Job: close the battery's well in the belly of a floor robot, so that only someone with a tool gets in. Datum: the floor under the robot's centre, x to its left, y to its rear, z up, in mm.

- Opening: x −63.5 to 34.2, y −82.2 to −26.8, with the front corner cut off from (−45, −82) to (−63, −65).
- The belly round it is at z 11 and its inside at z 14. It swells about 1 mm lower at the cut corner.
- Bosses with 1.75 mm holes end at z 14.1, at (−41, −76.5) and (26, −76.5).
- From the front edge back to y −71 the robot's floor roofs the opening at z 14.1; the pack's room starts behind that.
- Behind the rear edge, notches 10.8 wide at x −40 and 10 run to y −24, between z 14 and 18.
- The 150 g pack rests on it at z 14.
- A castor's well opens at (0, −83).
- It carries a label of 62 × 33.
- 60,000 a year; wet floors.

Two notches at the back and two bosses at the front suggest the fastening: hooks go in first with the cover tilted, then it swings shut and takes two screws.

The plate is 3 mm of ABS, moulded, and continues the belly, including the slight swelling at the cut corner. The pack's 1.5 N is no load for it. Each hook is 10 mm wide and 1.4 mm thick and reaches 2.5 mm past the edge, over the robot's floor. The gate sits on the tip of one hook, inside the robot.

Round the screws, pads of 7.2 mm rise 0.1 mm above the plate to z 14.1, so the screws clamp on the bosses and not on the rim. The recess for each head leaves a 1.5 mm seat.

A recess 64 × 34.5 mm and 0.3 mm deep protects the label's edges. At the castor's well a 20 mm notch for a fingernail or a small blade goes through all 3 mm. Cut into the outer face only, it would let a nail push the cover to the rear but give it no lip to pull it out by. So the inner face behind the notch is cut back too, 16 mm wide and 1.5 mm deep from y −77.5 to −75.5, which leaves a lip of 1.5 mm to hook. The robot's floor roofs this notch at z 14.1, so no finger gets through it to the pack, and only the 0.1 mm gap over the cover leads on.

CAD program (FreeCAD, mm):

```python
"""Battery cover."""

import math
import FreeCAD as App
import Part
from FreeCAD import Vector

DRAFT = 0.5
WALL = 3
SMALL_ROUND = 0.8
BELLY = 11  # flat underside
FLOOR = BELLY + WALL
SMALL = dict(head=4.2, clear=2.4)
CASTOR_AT = (0, -106.5)
HATCH_X, HATCH_Y, HATCH_CUT = (-63.3, 34), (-82, -27), (18, 17)  # battery cover
HATCH_SCREWS, HATCH_TABS, LABEL, HATCH_GRIP = [(-41, -76.5), (26, -76.5)], (-40, 10), (-47, 17, -71.5, -37), (20, 4.5)
HATCH_LIP = (16, 2, 1.5)  # behind the nail's notch: its width, length and thickness
COVER_SEAT, COVER_PAD = 12.6, 14.1  # under and over the screw seats of the lower covers
BRUSH_AT = (86, -87)
DOME_R = 40
DOME_H = 3


def outline(corners, z, inset=0):
    """A convex polygon at height z; the third number rounds that corner."""
    points = [Vector(x, y, z) for x, y, _ in corners]
    arcs = []
    for i, (x, y, radius) in enumerate(corners):
        corner = points[i]
        before = (points[i - 1] - corner).normalize()
        after = (points[(i + 1) % len(points)] - corner).normalize()
        half = before.getAngle(after) / 2
        middle = (before + after).normalize()
        center = corner + middle * (radius / math.sin(half))
        reach = radius / math.tan(half)
        scale = (radius - inset) / radius
        start = center + (corner + before * reach - center) * scale
        end = center + (corner + after * reach - center) * scale
        arcs.append((start, center - middle * (radius - inset), end))
    edges = []
    for i, arc in enumerate(arcs):
        edges.append(Part.Arc(*arc).toShape())
        edges.append(Part.LineSegment(arc[2], arcs[(i + 1) % len(arcs)][0]).toShape())
    return Part.Wire(edges)


def rect(x0, x1, y0, y1, radius):
    return [(x0, y0, radius), (x1, y0, radius), (x1, y1, radius), (x0, y1, radius)]


def oblong(at, width, length, radius):
    return rect(at[0] - width / 2, at[0] + width / 2, at[1] - length / 2, at[1] + length / 2, radius)


def pad(corners, z0, z1, draft=DRAFT):
    """A drafted extrusion: the outline lies at z0 and narrows on its way to z1."""
    if not draft:
        return Part.Face(outline(corners, z0)).extrude(Vector(0, 0, z1 - z0))
    inset = abs(z1 - z0) * math.tan(math.radians(draft))
    return Part.makeLoft([outline(corners, z0), outline(corners, z1, inset)], True, True)


def bore(diameter, z0, z1, places):
    return [Part.makeCylinder(diameter / 2, z1 - z0, Vector(x, y, z0)) for x, y in places]


def below_skin():
    """The room under the cover, less the shallow swelling round the side brush that presses the bristles down."""
    radius = (DOME_R ** 2 + DOME_H ** 2) / (2 * DOME_H)
    dome = Part.makeSphere(radius, Vector(-BRUSH_AT[0], BRUSH_AT[1], BELLY - DOME_H + radius))
    room = Part.makeBox(HATCH_X[1] - HATCH_X[0] + 2, HATCH_Y[1] - HATCH_Y[0] + 2, BELLY + 1,
                        Vector(HATCH_X[0] - 1, HATCH_Y[0] - 1, -1))
    return room.cut(dome)


def hatch_outline():
    (x0, x1), (y0, y1) = HATCH_X, HATCH_Y
    return [(x0, y1, 3), (x1, y1, 3), (x1, y0, 3), (x0 + HATCH_CUT[0], y0, 5), (x0, y0 + HATCH_CUT[1], 5)]


def make_battery_cover():
    cover = pad(hatch_outline(), FLOOR, 0, 1).cut(below_skin())
    features = bore(7.2, FLOOR - 1, COVER_PAD, HATCH_SCREWS)
    for x in HATCH_TABS:  # hooks over the chassis floor
        edge = HATCH_Y[1]
        profile = [(edge - 4, FLOOR - 1), (edge - 0.1, FLOOR - 1), (edge - 0.1, FLOOR - 0.3), (edge + 0.1, FLOOR + 0.1),
                   (edge + 2.5, FLOOR + 0.1), (edge + 2.5, FLOOR + 1.5), (edge - 2, FLOOR + 1.5)]
        wire = Part.makePolygon([Vector(x - 5, y, z) for y, z in profile + profile[:1]])
        features.append(Part.Face(wire).extrude(Vector(10, 0, 0)))
    cover = cover.multiFuse(features).removeSplitter()
    cuts = bore(SMALL["head"] + 0.8, 0, COVER_SEAT, HATCH_SCREWS) + bore(SMALL["clear"], 0, 20, HATCH_SCREWS)
    cuts += [
        pad(rect(*LABEL, 3), 0, BELLY + 0.3, 0),
        pad(oblong((CASTOR_AT[0], HATCH_Y[0]), HATCH_GRIP[0], 2 * HATCH_GRIP[1], 1.5), BELLY - 1, FLOOR + 1),  # a nail's notch beside the castor's well
        pad(oblong((CASTOR_AT[0], HATCH_Y[0]), HATCH_LIP[0], 2 * (HATCH_GRIP[1] + HATCH_LIP[1]), SMALL_ROUND), FLOOR + 1, BELLY + HATCH_LIP[2]),  # room for the nail over the lip
    ]
    for tool in cuts:
        cover = cover.cut(tool)
    return cover.removeSplitter()


result = make_battery_cover()
Part.show(result)
```
